Our contest robot has a sonar at each end, and this bar carries both: the rear one on a post, the front one on a small servo. We need a single piece.

Datum: the rear face of the rear tie, the top of the ties, and the bar's own centreline. Two ties, 10 mm wide, cross below, centred at 5 and 211 mm, each with a blind 4 mm hole, 6.3 mm deep. A 10 mm square upright post laps the bar's right side, centred at 15 mm and 5 mm up, with the same hole.

The servo's middle is at 239 mm. Its case, 12 mm wide, lies to the left and begins 5.25 mm from the centreline. Its lug rests on the bar 10 mm above the ties; the lug is 2.5 mm thick, with a 2.2 mm hole 2.5 mm left of the centreline. The other lug is screwed to a second, shorter bar, 28 mm further left. At stall the servo's 0.15 N m so pulls 5.4 N along our bar at its hole. The bar may reach 260 mm.

The lug's height and the case's side leave room for a 10 mm square strip, with 0.25 mm beside the servo. I cut pine to 245 mm, which starts flush with the rear tie and ends 6 mm past the servo's screw.

The screw is an M2 x 12. Lug and bar together are 12.5 mm thick, so a nut under the bar would be out of reach. I mill a slot 3 mm deep into the underside, open toward the servo and 4.1 mm wide. The nut goes up into it, meets the screw, and is held by its flats while a driver turns the head. Ahead of the slot 4 mm of wood remains, ample for 5.4 N.

Three blind 4 mm holes, 6.3 mm deep, take dowels: two from below for the ties and one in the right side for the post. The strip is sawn and jig-drilled, and the slot is its only milling.

CAD program (FreeCAD, mm):

```python
"""Spine. The origin is the bar's middle, 122.5 mm ahead of the rear tie's rear face and 5 mm above the ties; X points right, Y forward, Z up.

The constants give places in the robot, where that rear face lies at Y = -28.
"""

import math
import FreeCAD as App
import Part
from FreeCAD import Vector

BATTEN, STRIP = 13, 10  # planed pine
DOWEL_D = 4
DOWEL_L = 12
M2_CLEAR = 2.2
POINT = 118  # drill point
RAIL_TOP = 161
CROSS_TOP = RAIL_TOP + BATTEN
RUNNER_REAR = -28
RUNNER_TOP = CROSS_TOP + BATTEN
TIE_YS = (RUNNER_REAR + STRIP / 2, 183)
TIE_TOP = RUNNER_TOP + STRIP
SERVO_X, SERVO_Y = -4, 211  # middle of the case
SERVO_LUGS = 28
SPINE_X = SERVO_X + 11.5 + STRIP / 2
NUT_SLOT_W, NUT_SLOT_L, NUT_SLOT_DEPTH = 4.1, 6, 3  # holds an M2 nut by its flats
SPINE_FRONT = 217
SPINE_L = SPINE_FRONT - RUNNER_REAR
SPINE_Y = SPINE_FRONT - SPINE_L / 2
REAR_POST_L = 40
REAR_POST = Vector(SPINE_X + STRIP, TIE_YS[0] + STRIP, TIE_TOP + REAR_POST_L / 2)
UP = Vector(0, 0, 1)
DOWN = Vector(0, 0, -1)
RIGHT = Vector(1, 0, 0)


def drill(face, mouth, d, depth):
    """A blind hole, with the drill's point, sunk from the mouth in the given face."""
    point = d / 2 / math.tan(math.radians(POINT / 2))
    bore = Part.makeCylinder(d / 2, depth, mouth, -face)
    tip = Part.makeCone(d / 2, 0, point, mouth - face * depth, -face)
    return bore.fuse(tip)


def dowel_hole(face, y):
    return drill(face, face * (STRIP / 2) + Vector(0, y, 0), DOWEL_D, DOWEL_L / 2 + 0.3)


spine = Part.makeBox(STRIP, SPINE_L, STRIP, Vector(-STRIP / 2, -SPINE_L / 2, -STRIP / 2))

holes = [dowel_hole(DOWN, y - SPINE_Y) for y in TIE_YS]
holes.append(dowel_hole(RIGHT, REAR_POST.y - SPINE_Y))
bolt_x = SERVO_X + SERVO_LUGS / 2 - SPINE_X
bolt_y = SERVO_Y - SPINE_Y
holes.append(Part.makeCylinder(M2_CLEAR / 2, STRIP + 2, Vector(bolt_x, bolt_y, -STRIP / 2 - 1), UP))
for hole in holes:
    spine = spine.cut(hole)

# Nut slot, open at the left side and the underside
r = NUT_SLOT_W / 2
z = -STRIP / 2
x_open = -STRIP / 2 - NUT_SLOT_L
x_end = -STRIP / 2 + NUT_SLOT_L
p1 = Vector(x_open, bolt_y - r, z)
p2 = Vector(x_end - r, bolt_y - r, z)
p3 = Vector(x_end - r, bolt_y + r, z)
p4 = Vector(x_open, bolt_y + r, z)
outline = Part.Wire([
    Part.LineSegment(p1, p2).toShape(),
    Part.Arc(p2, Vector(x_end, bolt_y, z), p3).toShape(),
    Part.LineSegment(p3, p4).toShape(),
    Part.LineSegment(p4, p1).toShape(),
])
nut_slot = Part.Face(outline).extrude(UP * NUT_SLOT_DEPTH)

result = spine.cut(nut_slot).removeSplitter()
Part.show(result)
```
